Cables and hoses rise through the middle of a robot's swivel, and twist by half a turn each way as it turns. Where they come out they need a guard, fixed to the swivel.

Requirements, with heights from the hub's top face:
- It guards the bundle, about 43 mm thick and free to bow, for at least 130 mm.
- The hub's face is machined to 174 mm diameter. It has four M4 threads on a 151 mm circle, the first at 35°.
- A lip seal, 140 mm outside, lies flush in the hub and must not creep out.
- A fixed tube, 120 mm across, stands up through the seal to 8 mm. It must not be touched.
- From 27 mm up, a motor's flat side stands 87 mm from the axis.
- It withstands weld spatter and knocks from tools.
- 400 a year.

The bundle bows and twists, so I give it as much width as the motor allows. An outside diameter of 170 mm leaves 2 mm to the motor's side, and a 4 mm wall leaves a 162 mm bore. The sleeve is 155 mm high.

It is turned from 6061-T6 tube, which needs no seam for the hoses to rub on. Both rims are chamfered 1 mm, and powder coating covers the metal.

The foot is an inward floor, 6 mm thick, because the hub's threads lie inside the wall and its machined face ends 3 mm outside it. Its four M4 screws go in from above, inside the bore, with 2 mm between head and wall. The floor's hole is 124 mm: small enough to lap 8 mm over the seal and hold it down, and 2 mm clear of the fixed tube all round. The lowest 28 mm of the outside is turned to 168 mm.

The model, in CadQuery:

```python
"""Cable sleeve. Its z is measured from the floor under the robot, so the hub's top face lies at 360."""

import cadquery as cq

CLEARANCE = 4.5  # for M4
HUB_TOP = 360
GRIP = 6
EDGE = 1

# The section as (radius, z), with its outer corners chamfered
SLEEVE = [
    (168 / 2 - EDGE, HUB_TOP),
    (168 / 2, HUB_TOP + EDGE),
    (168 / 2, 388),
    (170 / 2, 388),
    (170 / 2, 515 - EDGE),
    (170 / 2 - EDGE, 515),
    (162 / 2 + EDGE, 515),
    (162 / 2, 515 - EDGE),
    (162 / 2, HUB_TOP + GRIP),
    (124 / 2 + EDGE, HUB_TOP + GRIP),
    (124 / 2, HUB_TOP + GRIP - EDGE),
    (124 / 2, HUB_TOP + EDGE),
    (124 / 2 + EDGE, HUB_TOP),
]

sleeve = cq.Workplane("XZ").polyline(SLEEVE).close().revolve(360, (0, 0), (0, 1))

screw_holes = (
    cq.Workplane("XY", origin=(0, 0, HUB_TOP))
    .polarArray(75.5, 35, 360, 4)
    .circle(CLEARANCE / 2)
    .extrude(GRIP)
)

result = sleeve.cut(screw_holes)
```
